- Seals the piston of a hand pump that doses 1 to 10 ml of pure acid or ammonia over a 70 mm stroke.
- Heights count up from the piston's flat nose. The nose widens from 10.64 mm at its face to 11.64 mm at 1 mm, and keeps that size up to 2.53 mm, where a 45° back leads in to a 10.9 mm neck. From 4.5 mm it is 11.64 mm again, up to a 13 mm shoulder at 10.3 mm. A 5 mm blind hole, 18.5 mm deep, opens in the nose and takes up the air shut in under the seal.
- An FKM O-ring, 9.1 x 1.6 mm, lies in a 9.1 mm groove centred at 7 mm. It must stay dry.
- The polished cylinder has a 13.5 mm bore. At the end of the stroke its floor is 2.8 mm below the nose, and nothing may touch it.
- The design pressure is 2 bar. Lifting takes up to 25 N.
- No rubber or steel in the liquid; 15 to 40 °C.
- We mould and turn plastics, and need 3,000 a year.

Only a fluoropolymer suits all these liquids. I choose PTFE for its low friction and turn it from rod, because it can't be injection moulded.

The part is a cup, so its closed floor keeps the O-ring dry. The lip is 13.6 mm across, 0.1 mm over the bore. PTFE creeps, so the lip lies directly over the O-ring. The cup's 11.7 mm bore squeezes the 1.6 mm cord to 1.3 mm, and the ring goes on pressing the lip outward.

An 11 mm bead snaps behind the nose and catches by 0.32 mm a side. The 13.3 mm skirt can spread only 0.1 mm in the cylinder, so the bead can't let go there. Its 45° face pulls the floor on to the nose with 0.05 mm of preload, which removes lost motion.

The bead lies below the O-ring's seat, so the ring never passes it. A 12.4 mm mouth with an 18° lead-in takes the 12.3 mm ring. The 2 mm floor leaves 0.8 mm beneath it.

The model, in CadQuery:

```python
"""Piston seal."""

from math import radians, tan
import cadquery as cq

TIGHT = 0.1
BORE = 13.5
SEAL_D, SEAL_BORE, SEAL_BEAD_D, SEAL_FLOOR, SEAL_CATCH, SEAL_L, LIP_H, LIP_W = 13.3, 11.7, 11, 2, 2.8, 10, 7, 1.2
SEAL_MOUTH, SEAL_RAMP = 12.4, tan(radians(18))  # the O-ring's lead-in, ISO 3601-2
SEAL_BEAD_W = 0.6


def seal_skin():
    r, lip = SEAL_D / 2, (BORE + TIGHT) / 2
    return [(r, -SEAL_FLOOR), (r, LIP_H - LIP_W), (lip, LIP_H - LIP_W / 2), (lip, LIP_H + LIP_W / 2), (r, LIP_H + LIP_W), (r, SEAL_L)]


def seal_hollow():
    """From the mouth down: a rounded lead-in, the O-ring's seat, and below it the bead, which the O-ring never passes."""
    mouth, bore, bead, crest = SEAL_MOUTH / 2, SEAL_BORE / 2, SEAL_BEAD_D / 2, SEAL_CATCH + SEAL_BEAD_W
    return [(mouth, SEAL_L), (bore, SEAL_L - (mouth - bore) / SEAL_RAMP), (bore, crest + (bore - bead) / SEAL_RAMP), (bead, crest), (bead, SEAL_CATCH),
            (bore, SEAL_CATCH + bead - bore), (bore, 0)]


hollow = seal_hollow()
mouth_edge, ramp_end = hollow[:2]

section = (
    cq.Sketch()
    .polygon([(0, -SEAL_FLOOR), *seal_skin(), *hollow, (0, 0), (0, -SEAL_FLOOR)])
    .vertices(cq.selectors.NearestToPointSelector((*mouth_edge, 0)))
    .fillet(0.1)
    .reset()
    .vertices(cq.selectors.NearestToPointSelector((*ramp_end, 0)))
    .fillet(1)
    .reset()
)

# a thin cup snapped over the piston's nose; an O-ring on its dry side presses the lip out
result = cq.Workplane("XZ").placeSketch(section).revolve(360, (0, 0, 0), (0, 1, 0))
```
